- Sets the preload of a pair of large ball bearings in a joint reducer by its thickness.
- It is clamped between a bearing inner ring (200 mm bore, 1 mm chamfer, 221 mm outside with a 2 mm radius) and the rim of an end plate, 214 mm outside.
- Inside it stands the plate's seat, 200.02 mm in diameter.
- The gap is 5 mm nominal and is measured on each unit.
- It passes on the joint's thrust, 19,600 N, and its tilting load. It runs in grease and doesn't move against its neighbours.
- One per reducer, 10,000 a year.

Thickness is the only size that matters here, so the shape should be easy to grind flat. It is a plain ring of C45, turned and parted from tube, which wastes far less than plate with a 200 mm hole in it. Both faces are then ground to a grade, and the fitter picks the one that suits the measured gap.

The bore is 200.2 mm, which slips over the seat with 0.18 mm of play and still centres the ring. The outside is 214 mm, flush with the rim, so the load goes straight through from plate to bearing. At 19,600 N the faces see only a few newtons per square millimetre, so the steel needs no hardening. Chamfers of 0.5 mm keep burrs off the bearing face.

The part in CadQuery (millimetres):

```python
"""Preload spacer."""

import cadquery as cq

EDGE = 0.5
MAIN_ID = 200
PLATE_D, SPACER_T = 214, 5  # the spacer is ground in grades, to set the main bearings' preload
SPACER_ID = MAIN_ID + 0.2

result = (
    cq.Workplane("XY")
    .circle(PLATE_D / 2)
    .circle(SPACER_ID / 2)
    .extrude(SPACER_T)
    .faces("<Z or >Z")
    .edges()
    .chamfer(EDGE)
)
```
